On top of a palletizing arm's column, a shaft with two chain sprockets needs support at its free end. Its axis lies 103 mm above a top plate, from which two M8 screws come up, 45 mm to either side of the axis. The bearing sits in a round housing, 90 outside and, like the bearing, 18 wide, with six M6 threads on 76; the shaft's 25 mm journal and its circlip stand 4 mm out of the housing's outer face. A gearbox places the shaft, so the housing must be free to shift 1 mm any way before it is clamped. Between the housing's outer face and a sheet guard there are 17 mm, which screw heads must also respect. At worst, with one chain broken, the bearing presses down with 9.0 kN. 120 a year, indoors.

An upright plate fits the 17 mm gap: 16 mm mild steel, laser-cut, with the foot faced square so that it stands true on the top plate. It is zinc plated.

The housing is clamped against the plate's face by M6 screws in 8 mm holes, which gives the 1 mm of shift. Friction then carries the load: six screws of class 12.9 at about 15 kN and a coefficient of 0.12 hold 10.8 kN against 9.0. Class 8.8 reaches only about 10 kN a screw, and would slip. Counterbores 15 wide and 8 deep take washer and head, 7.6 mm together, so nothing stands out towards the guard.

A 56 mm bore clears the journal's end and the circlip. The top is an arc of 50 mm radius, which leaves 4.5 mm outside the counterbores. The foot widens to 120 mm for two M8 threads, 16 mm deep, in the middle of the edge. At shaft level, less bore and screw holes, 336 mm² remain: 27 MPa of direct pressure. The load acts in the housing's middle, 15.7 mm off this section's centroid, so it also bends the plate. Even if all 141 Nm passed here, 704 mm³ would see 200 MPa of tension at the outer face, less the 27: 173 MPa, under the steel's 235.

The model, in CadQuery:

```python
"""Bearing stand. The origin lies on the shaft's axis, and +y is up: the foot is at y = -103. The guard's side is z = 0, the housing's z = 16."""

from math import cos, radians, sin
import cadquery as cq


def polar(r, angle):
    return r * cos(radians(angle)), r * sin(radians(angle))


def circle(d, count, start=0):
    return [polar(d / 2, start + 360 * k / count) for k in range(count)]


PITCH = {4: 0.7, 5: 0.8, 6: 1, 8: 1.25, 10: 1.5, 12: 1.75, 16: 2}
SETTING_HOLE = 8  # for an M6 screw with a washer: the piece is set within 1 mm before it is clamped
WORM_HALF = 103
STAND_T = 16
STAND_W = 120
STAND_R = 50
STAND_BORE = 56
STAND_HOLES = (-45, 45)
HOUSING_HOLES = circle(76, 6)
HOUSING_SINK = (15, 8)


def tap_drill_depth(m, depth):
    return round(depth + 3 * PITCH[m] + 0.3 * (m - PITCH[m]), 1)


def blind_thread(m, depth, place):
    """A tapped hole's tool, along +y from the place; the tap drill goes three pitches further."""
    r, tip = (m - PITCH[m]) / 2, tap_drill_depth(m, depth)
    return (
        cq.Workplane("XY", origin=place)
        .polyline([(0, 0), (m / 2, 0), (m / 2, depth), (r, depth), (r, tip - 0.6 * r), (0, tip)])
        .close()
        .revolve(360, (0, 0), (0, 1))
    )


STAND_THREADS, STAND_THREAD = [(x, -WORM_HALF, STAND_T / 2) for x in STAND_HOLES], 16


stand = (
    cq.Workplane("XY")
    .moveTo(STAND_R, 0)
    .lineTo(STAND_W / 2, 25 - WORM_HALF)
    .lineTo(STAND_W / 2, -WORM_HALF)
    .lineTo(-STAND_W / 2, -WORM_HALF)
    .lineTo(-STAND_W / 2, 25 - WORM_HALF)
    .lineTo(-STAND_R, 0)
    .threePointArc((0, STAND_R), (STAND_R, 0))
    .close()
    .extrude(STAND_T)
    .faces("<Z")
    .workplane(origin=(0, 0, 0))
    .hole(STAND_BORE)
    .pushPoints(HOUSING_HOLES)
    .cboreHole(SETTING_HOLE, *HOUSING_SINK)
)
for place in STAND_THREADS:
    stand = stand.cut(blind_thread(8, STAND_THREAD, place))

result = stand
```
